Owners open this pool cleaner with wet hands to change its valve, and this collar is what they turn. Heights are from the barrel's rim, up positive.

The barrel's bore is 68.4 mm. Two opposite channels in it, 21° wide and 72.6 across, lead down to side slots from -13.2 to -8.5, whose upper face ramps 1 mm and which stop the turn after 33°. On the valve cartridge's flange, at -17, lies a 62 x 3 O-ring to be squeezed to 2.5.

The cartridge passes up through the collar: 55.6 across to +3.5, 48.8 to +11.5, then narrowing to a 40 mm pipe from +17. The collar stays on that pipe.

It must click when locked, stay locked under vibration and hold a 100 N pull from the hose. Sun, chlorinated water, 60,000 a year.

A thread would need several turns and an unscrewing mould; the slots ask for a tenth of one and plain jaws. I mould it in ASA, for the sun.

A shank, 67.8 mm across, enters the bore and ends at -14.5, which leaves the O-ring its 2.5 mm. Two lugs, 10 mm wide and 4 mm high, reach 1.9 mm past the bore into the slots. The 100 N pull puts 100 / (2 x 19) = 2.6 N/mm² on them.

For the click, two rounded pips stand 0.5 mm proud of the bore's radius. Each sits on a tongue 5.5 mm wide, freed by two slits, so it springs inward during the turn and snaps out at the end.

The grip is 83 mm across at its foot, wider than the barrel's bore, with twelve scallops for wet fingers. Its lobes are hollow from below, to keep the walls even. The top closes to a 40.8 mm hole that runs on the pipe.

The part in FreeCAD (millimetres):

```python
"""Collar. Z runs up along the pipe, and the barrel's rim is at z = 117."""

import math
import FreeCAD as App
import Part
from FreeCAD import Vector

WALL, PLAY = 2.5, 0.3
DRAFT = 0.7
BARREL_BORE = 34.2
SEAT_S = 97.5
CLAMP_GAP = 2.5
PIPE_R = 20
COLLAR_R, COLLAR_S, COLLAR_TOP_S = 41.5, 117.5, 139
SCALLOPS, SCALLOP_R, SCALLOP, COLLAR_TURN = 12, 7, [(38, 124.5), (31, 138)], 14
COLLAR_BORE, LAND_R, LOBE_CORE_H = 31.8, 34.85, 15
COLLAR_FOOT_S, SHANK_R = SEAT_S + WALL + CLAMP_GAP, BARREL_BORE - PLAY
BAYONET_R, BAYONET_S, BAYONET_H, BAYONET_X = 36.1, 104.5, 4, (4.6, 14.6)
PIP_R, PIP_TURN, PIP_GRIP = 2, 117, 0.5
PIP_TONGUE_W = 5.5
PIP_SLIT = 1.4

ORIGIN, UP = Vector(0, 0, 0), Vector(0, 0, 1)


def polar(r, degrees):
    return Vector(r * math.cos(math.radians(degrees)), r * math.sin(math.radians(degrees)), 0)


def lean(depth, degrees=DRAFT):
    return depth * math.tan(math.radians(degrees))


def turned(points, rounds=()):
    """A solid of revolution through (radius, height) points; rounds are (point's index, radius)."""
    points = [Vector(r, 0, z) for r, z in points]
    rounds = dict(rounds)
    corners = []
    for k, corner in enumerate(points):
        if k not in rounds:
            corners.append([corner])
            continue
        radius = rounds[k]
        before = (points[k - 1] - corner).normalize()
        after = (points[(k + 1) % len(points)] - corner).normalize()
        half = before.getAngle(after) / 2
        inward = (before + after).normalize()
        corners.append([corner + before * (radius / math.tan(half)),
                        corner + inward * (radius / math.sin(half) - radius),
                        corner + after * (radius / math.tan(half))])
    edges = []
    for k, corner in enumerate(corners):
        edges.append(Part.LineSegment(corners[k - 1][-1], corner[0]).toShape())
        if len(corner) == 3:
            edges.append(Part.Arc(*corner).toShape())
    return Part.Face(Part.Wire(edges)).revolve(ORIGIN, UP, 360)


def block(points, depth):
    """A prism on (x, z) points, from y = 0 to depth."""
    points = [Vector(x, 0, z) for x, z in points]
    return Part.Face(Part.makePolygon(points + points[:1])).extrude(Vector(0, depth, 0))


def scallops():
    (r0, s0), (r1, s1), radius = *SCALLOP, SCALLOP_R
    way = Vector(r1 - r0, 0, s1 - s0).normalize()
    out = Vector(way.z, 0, -way.x)
    centre = Vector(r0, 0, s0) + out * radius
    tip, side = centre - way * radius, centre + out * radius
    arc = Part.Arc(tip, centre + (out - way) * (radius / math.sqrt(2)), side).toShape()
    lines = Part.makePolygon([side, side + way * 26, centre + way * 26, tip])
    cutter = Part.Face(Part.Wire([arc] + lines.Edges)).revolve(centre, way, 360)
    return [cutter.rotated(ORIGIN, UP, COLLAR_TURN + k * 360 / SCALLOPS) for k in range(SCALLOPS)]


def lobe_cores():
    """Each lobe of the collar is hollow from below."""
    sections = []
    for s, deep, wide in ((COLLAR_S, 3.5, 7), (COLLAR_S + LOBE_CORE_H, 1.6, 4.4)):
        x = LAND_R + 0.35 + lean(s - COLLAR_S)
        sections.append(Part.makePolygon([Vector(x, -wide / 2, s), Vector(x + deep, -wide / 2, s),
                                          Vector(x + deep, wide / 2, s), Vector(x, wide / 2, s),
                                          Vector(x, -wide / 2, s)]))
    core = Part.makeLoft(sections, True, True)
    return [core.rotated(ORIGIN, UP, COLLAR_TURN + (k + 0.5) * 360 / SCALLOPS) for k in range(SCALLOPS)]


def bayonet_lug(z0, z1, grow=0, degrees=0):
    more = grow + lean(z1 - z0, degrees)
    lug = block([(BAYONET_X[0] - grow, z0), (BAYONET_X[1] + grow, z0), (BAYONET_X[1] + more, z1), (BAYONET_X[0] - more, z1)], BAYONET_R + 1)
    return lug.common(turned([(COLLAR_BORE + 1, z0), (BAYONET_R + grow, z0), (BAYONET_R + more, z1), (COLLAR_BORE + 1, z1)]))


def pip_slits():
    """Two slits free the tongue that carries a pip; it ends short of the compression ring."""
    middle = polar(SHANK_R - 1, PIP_TURN).x
    inner = PIP_TONGUE_W / 2
    outer = inner + PIP_SLIT
    low, tongue = COLLAR_FOOT_S - 1, COLLAR_FOOT_S + 1.2
    return block([(middle - outer, low), (middle + outer, low), (middle + outer, COLLAR_S), (middle + inner, COLLAR_S),
                  (middle + inner, tongue), (middle - inner, tongue), (middle - inner, COLLAR_S), (middle - outer, COLLAR_S)], BAYONET_R)


def pair(shape):
    """The shape and its copy half a turn on."""
    return [shape, shape.rotated(ORIGIN, UP, 180)]


def make_collar():
    hole, top, roof = PIPE_R + 0.4, COLLAR_TOP_S, COLLAR_S + 6.8
    collar = turned([(COLLAR_BORE, COLLAR_FOOT_S), (SHANK_R - 0.45, COLLAR_FOOT_S), (SHANK_R - 0.15, COLLAR_FOOT_S + 0.5), (SHANK_R, COLLAR_S), (LAND_R, COLLAR_S), (LAND_R + 0.2, roof),
                     (COLLAR_R - 2.5, COLLAR_S + 3), (COLLAR_R - 2.3, COLLAR_S), (COLLAR_R, COLLAR_S), (COLLAR_R - 0.4, 125), (COLLAR_R - 4, 135.5), (26, top), (hole, top),
                     (hole + 0.05, top - WALL), (26, top - WALL - 0.2), (COLLAR_BORE - 0.35, 133.5)], [(9, 12), (10, 4), (11, 8), (12, 0.8), (15, 3)])
    collar = collar.cut(scallops())
    collar = collar.cut(lobe_cores())
    collar = collar.fuse(pair(bayonet_lug(BAYONET_S, BAYONET_S + BAYONET_H))).removeSplitter()
    collar = collar.fuse(pair(bayonet_lug(COLLAR_S, roof + 0.3, 0.05, DRAFT))).removeSplitter()  # the skirt's hollow stays clear of the lug below it
    collar = collar.cut(pair(pip_slits()))
    pip = Part.makeSphere(PIP_R, ORIGIN, UP, -90, 90, 180)
    pip.Placement = App.Placement(polar(BARREL_BORE + PIP_GRIP - PIP_R, PIP_TURN) + Vector(0, 0, BAYONET_S + PIP_R - 0.3),
                                  App.Rotation(UP, PIP_TURN - 90))
    return collar.fuse(pair(pip)).removeSplitter()


result = make_collar()
Part.show(result)
```
